The drive of a small toy car needs a lid that holds its motor down and guides the top of its upright shaft, while leaving the gears in view from the side. Take the shaft's axis as x = y = 0 and the tops of three 4 mm posts as height zero; the posts stand at (-11.8, -0.3), (24.3, 9.3) and (-1.9, 22.6) mm and take 2 mm screws from above. The shaft is 2 mm across and ends at +1.4, with a gear hub below -6.1. A motor can, 20 mm round with flats 15 apart lying level, runs from y = 9 to 34 with its axis at x = 10.5 and height -8.8; its tags at y = 32.5 must stay reachable. A worm under x = 10.5, y = -4 to 6 wants oil now and then. A shove on the car can press the shaft sideways with 32 N; 50,000 a year.

One moulding can locate, clamp and guide at once, so I choose injection-moulded ABS, which is stiff and holds its size. The roof is 1.2 mm thick inside a rim 2.4 mm high, and it stops at y = 23 mm, short of the motor's tags.

Sockets of 4.2 mm drop 2.1 mm over the posts, so the posts rather than the screws place the cover. Two saddles underneath follow the can with 0.2 mm over its upper flat, which keeps it down and stops it turning.

The shaft runs in a 2.2 mm bore, 6.9 mm long, in a boss that ends 0.4 mm above the gear hub, so the cover never sets the shaft's end play. With 32 N near its mouth the 4.4 mm boss sees 32 × 5.4 / 7.8 = 22 MPa, about half of what ABS bears. A 1.4 mm hole above the worm lets in oil.

The part in build123d (millimetres):

```python
"""Drive cover. z = 0 is its underside, on top of the posts."""

from math import atan2, degrees, hypot, radians, tan
from build123d import *

SHAFT_D = 2.0
RUNNING_PLAY = 0.2
COVER_PLAY = 0.4  # over the worm wheel, so that the cover never sets the end play
LEAD_IN = 0.3
DRAFT = 0.6
SLOPE = tan(radians(DRAFT))
WALL, BLEND = 1.2, 0.4
SCREW_CLEAR = 2.2
MODULE = 0.5
WHEEL_TEETH = 32
WHEEL_HUB_L = 5.4
WORM_PITCH_D = 5.0
MOTOR_D, MOTOR_FLATS, MOTOR_L = 20.0, 15.0, 25.0
MOTOR_X = (MODULE * WHEEL_TEETH + WORM_PITCH_D) / 2
MOTOR_Y, MOTOR_H = 9.0, 13.0  # front face; axis above the car's deck, which lies COVER_H below z = 0
MOTOR_PLAY = 0.1
POST_NEAR = (-11.8, -0.3)
POST_FAR = (24.3, 9.3)
POST_REAR = (-1.9, 22.6)
POSTS = (POST_NEAR, POST_FAR, POST_REAR)
RIM_W = 1.1
RING_R, ARM_W, RIB_T = 8.3, 5.0, 1.1
BAY_FRONT, BAY_RIGHT = -2.2, 15.5  # the corner over the worm
BEARING_D = 4.4
COVER_H, COVER_T = 21.8, 2.4  # underside above the deck; height of its rim
ROOF_X, ROOF_Y = (MOTOR_X - 7.6, MOTOR_X + 8.4), (7.2, 23.0)
LUG_D, LUG_SKIRT_D, LUG_DROP, SOCKET_D = 6.6, 6.3, 2.1, 4.2
LUG_WEB, ARM_PIT, ARM_PIT_D = (2.8, 4.6), (19.9, 9.6), 2.0  # a web under each arm, from and to the post's axis; a pit in the far arm
HEAD_SEAT_D, HEAD_SEAT_H = 4.2, 1.4
SADDLE_Y, SADDLE_DROP, SADDLE_PLAY = (13.0, 21.0), 2.8, 0.2  # saddles under the cover shut the motor in and key its flats
OILER, OILER_D, OILER_BORE = (12.8, 5.2), 3.2, 1.4
EJECTOR_MARKS, EJECTOR_D, EJECTOR_DEPTH = ((-5.0, 1.0), (4.4, 0.4), (6.4, 11.0), (12.3, 1.0), (15.6, 20.5)), 3.4, 0.2
UP = (Align.CENTER, Align.CENTER, Align.MIN)
DOWN = (Align.CENTER, Align.CENTER, Align.MAX)


def boss(d, z0, z1, blend=0.0):
    """A round boss, d across at its free end z1, with draft toward its root z0 and a blend there."""
    root, way = d / 2 + abs(z1 - z0) * SLOPE, 1 if z1 > z0 else -1
    with BuildPart() as part:
        with BuildSketch(Plane.XZ):
            with BuildLine():
                Polyline((root + blend, z0), (0, z0), (0, z1), (d / 2, z1), (root, z0 + way * blend))
                if blend:
                    RadiusArc((root, z0 + way * blend), (root + blend, z0), -way * blend)
            make_face()
        revolve(axis=Axis.Z)
    return part.part


def bore(d, z0, z1, lead=(LEAD_IN, LEAD_IN), land=None, flare=1.0):
    """A hole from z0 up to z1, with a lead-in at either mouth. Above the height land it widens by the draft."""
    r = d / 2
    top = r if land is None else r + (z1 - lead[1] - land) * SLOPE
    low = [(r + flare * lead[0], z0), (r, z0 + lead[0])] if lead[0] else [(r, z0)]
    waist = [(r, land)] if land is not None and land > z0 else []
    high = [(top, z1 - lead[1]), (top + flare * lead[1], z1)] if lead[1] else [(top, z1)]
    with BuildPart() as part:
        with BuildSketch(Plane.XZ):
            Polygon((0, z0), *low, *waist, *high, (0, z1), align=None)
        revolve(axis=Axis.Z)
    return part.part


def rib(a, b, z0, za, zb=None, t=RIB_T):
    """A drafted rib from a to b, t thick at its root z0; its edge runs from height za to zb."""
    zb = za if zb is None else zb
    run = Vector(*b) - Vector(*a)
    with BuildPart() as part:
        for end, z in ((a, za), (b, zb)):
            with BuildSketch(Plane(origin=(*end, 0), x_dir=Vector(0, 0, 1).cross(run), z_dir=run)):
                edge = t / 2 - abs(z - z0) * SLOPE
                Polygon((-t / 2, z0), (t / 2, z0), (edge, z), (-edge, z), align=None)
        loft(ruled=True)
    return part.part


def wall(x0, x1, y, z0, z1, t=WALL):
    """A cross wall with draft all round, t thick at its root z0."""
    with BuildPart() as part:
        with BuildSketch(Plane.XY.offset(z0)):
            with Locations(((x0 + x1) / 2, y)):
                Rectangle(x1 - x0, t)
        with BuildSketch(Plane.XY.offset(z1)):
            with Locations(((x0 + x1) / 2, y)):
                Rectangle(x1 - x0 - 2 * abs(z1 - z0) * SLOPE, t - 2 * abs(z1 - z0) * SLOPE)
        loft(ruled=True)
    return part.part


def arm(a, b, width):
    """A round-ended strip from a to b."""
    with BuildSketch() as sketch:
        with Locations(Location(((a[0] + b[0]) / 2, (a[1] + b[1]) / 2, 0), degrees(atan2(b[1] - a[1], b[0] - a[0])))):
            SlotCenterToCenter(hypot(b[0] - a[0], b[1] - a[1]), width)
    return sketch.sketch


def motor_outline(play=0.0):
    with BuildSketch() as sketch:
        Circle(MOTOR_D / 2 + play)
        Rectangle(2 * MOTOR_D, MOTOR_FLATS, mode=Mode.INTERSECT)
    return sketch.sketch


def motor_room(axis_z):
    """What the motor's can takes out of the saddles."""
    with BuildPart() as part:
        with BuildSketch(Plane.XZ.offset(-MOTOR_Y - 1)):
            with Locations((MOTOR_X, axis_z)):
                add(motor_outline(MOTOR_PLAY))
        extrude(amount=2 - MOTOR_L)
    return part.part


def cover_tray():
    """The ring over the worm wheel, run into the roof over the motor."""
    with BuildSketch() as plan:
        Circle(RING_R)
        Polygon((0, BAY_FRONT), (BAY_RIGHT, BAY_FRONT), (BAY_RIGHT, ROOF_Y[0]), (ROOF_X[1], ROOF_Y[0]), (ROOF_X[1], ROOF_Y[1]),
                (ROOF_X[0], ROOF_Y[1]), (ROOF_X[0], 0), align=None)
        fillet(plan.vertices().sort_by_distance((ROOF_X[0], RING_R, 0))[0], 1.5)
    return plan.sketch


with BuildPart() as part:
    with BuildSketch():
        add(cover_tray())
        add(arm(POST_NEAR, (0, 0), ARM_W))
        add(arm(POST_FAR, (MOTOR_X, POST_FAR[1]), 2 * (POST_FAR[1] - ROOF_Y[0])))
        with Locations(POST_REAR):
            Rectangle(ROOF_X[0] + RIM_W - POST_REAR[0], ARM_W, align=(Align.MIN, Align.CENTER))
    extrude(amount=COVER_T)
    with BuildSketch():
        with Locations(POST_REAR):
            Rectangle(ROOF_X[0] - 0.3 - POST_REAR[0], ARM_W, align=(Align.MIN, Align.CENTER))
    extrude(amount=-LUG_DROP)
    with Locations(*POSTS):
        Cylinder(LUG_D / 2, COVER_T, align=UP)
        Cylinder(LUG_SKIRT_D / 2, LUG_DROP, align=DOWN)
    for (x, y), way in ((POST_NEAR, 1), (POST_FAR, -1)):
        add(rib(*[(x + way * out, y) for out in LUG_WEB], 0, -LUG_DROP, -BLEND))
    # the sunk top, open toward the motor's tags
    with BuildSketch(Plane.XY.offset(WALL)):
        add(cover_tray())
        offset(amount=-RIM_W, kind=Kind.INTERSECTION)
        with Locations((sum(ROOF_X) / 2, ROOF_Y[1])):
            Rectangle(ROOF_X[1] - ROOF_X[0] - 2 * RIM_W, 4 * RIM_W)
    extrude(amount=COVER_T - WALL, mode=Mode.SUBTRACT)
    with Locations(*[(x, y, WALL) for x, y in EJECTOR_MARKS]):
        Cylinder(EJECTOR_D / 2, EJECTOR_DEPTH, align=DOWN, mode=Mode.SUBTRACT)
    with Locations((*ARM_PIT, COVER_T)):
        Hole(ARM_PIT_D / 2, COVER_T - WALL)
    with Locations((*OILER, WALL)):
        Cylinder(OILER_D / 2, COVER_T - WALL, align=UP)
        Hole(OILER_BORE / 2)
    # underside: sockets for the posts, saddles for the motor, the shaft's upper bearing
    for y in SADDLE_Y:
        add(wall(ROOF_X[0] + 0.1, ROOF_X[1] - 0.1, y, 0, -SADDLE_DROP))
    add(motor_room(MOTOR_H - COVER_H + SADDLE_PLAY), mode=Mode.SUBTRACT)
    bearing_end = MOTOR_H + WHEEL_HUB_L / 2 + COVER_PLAY - COVER_H
    add(boss(BEARING_D, 0, bearing_end, BLEND))
    add(bore(SHAFT_D + RUNNING_PLAY, bearing_end, WALL, (LEAD_IN, 0)), mode=Mode.SUBTRACT)
    with Locations(*POSTS):
        add(bore(SOCKET_D, -LUG_DROP, 0, (0.2, 0)), mode=Mode.SUBTRACT)
    with Locations(*[(x, y, COVER_T) for x, y in POSTS]):
        CounterBoreHole(SCREW_CLEAR / 2, HEAD_SEAT_D / 2, COVER_T - HEAD_SEAT_H, COVER_T)

result = part.part
```
